Wanted: the shut-off seal of a glue valve, a wearing part that an operator swaps by hand.

A ground steel stem, 3.97 mm across, rises into it from below. The stem's land must cut the glue off as its upper edge passes height 1.2, then slide up to 3.5 mm further without leaking. Fully open, that edge stands 0.3 mm below the seat. Above the land the stem narrows at 20 degrees to 2.5 mm.

Heights start at the seat's underside, which rests on a flange spigot 12.95 mm across with a 5.5 mm opening. Around and above it is the body: bore 13 mm up to 1.2, then a pocket 7.5 mm across up to 3.2. A 5 x 1.5 O-ring in the pocket seals against the body.

Glue at up to 30 kgf/cm² comes from above: epoxies, silicones, greases. Expect 600 cycles a minute; 1,500 a year.

It slides on steel in glue hundreds of times a minute, so I choose PTFE: low friction, and indifferent to these glues. PTFE creeps, so I do not rely on a press fit. The 12.95 mm heel slips into its bore and the O-ring does the sealing.

The shape is a hat. The heel, 1.2 mm thick, fills the gap above the spigot. The lip is 5 mm outside and 3.94 mm inside, 0.03 mm tight on the stem. Its wall is only 0.53 mm, so the ring and the glue can press it inward as it wears. It is 1.9 mm long, 0.1 mm short of the pocket's floor.

Through the heel the bore narrows from 5 mm to the lip, which guides the land in. A 20 degree lead-in with rounded edges lets the O-ring slide on. Heel, lip and bore are turned in one holding.

The model, in FreeCAD:

```python
"""Seat."""

import math

import FreeCAD as App
import Part
from FreeCAD import Vector

pilot_play = 0.05  # the heel in its bore, on diameter
lip_ring = (5, 1.5)
stem_d, stem_play = 4, 0.03
lip_bore = stem_d - 2 * stem_play  # 0.03 tight on the stem
lip_d, lip_l, heel_t = lip_ring[0], 1.9, 1.2
lip_lead, lip_lead_angle, lip_round = 0.5, 20, 0.2  # lead-in for the O-ring to ISO 3601-2, twice as long as its squeeze
seat_d, seat_mouth_d = 13, 5
pocket_d = seat_d
mouth_d = seat_mouth_d

d, top = pocket_d - pilot_play, heel_t + lip_l
end_d = lip_d - 2 * lip_lead * math.tan(math.radians(lip_lead_angle))
corners = [(mouth_d, 0), (d, 0), (d, heel_t), (lip_d, heel_t), (lip_d, top - lip_lead), (end_d, top), (lip_bore, top), (lip_bore, heel_t)]
points = [Vector(across / 2, 0, z) for across, z in corners]
outline = Part.Face(Part.makePolygon(points + points[:1]))
ring = outline.revolve(Vector(0, 0, 0), Vector(0, 0, 1), 360)

# both edges of the O-ring's lead-in are rounded
lead_edges = [
    e for e in ring.Edges
    if isinstance(e.Curve, Part.Circle)
    and e.Curve.Radius > (lip_bore + end_d) / 4
    and e.CenterOfMass.z > heel_t + lip_l / 2
]
ring = ring.makeFillet(lip_round, lead_edges)

result = ring
Part.show(result)
```
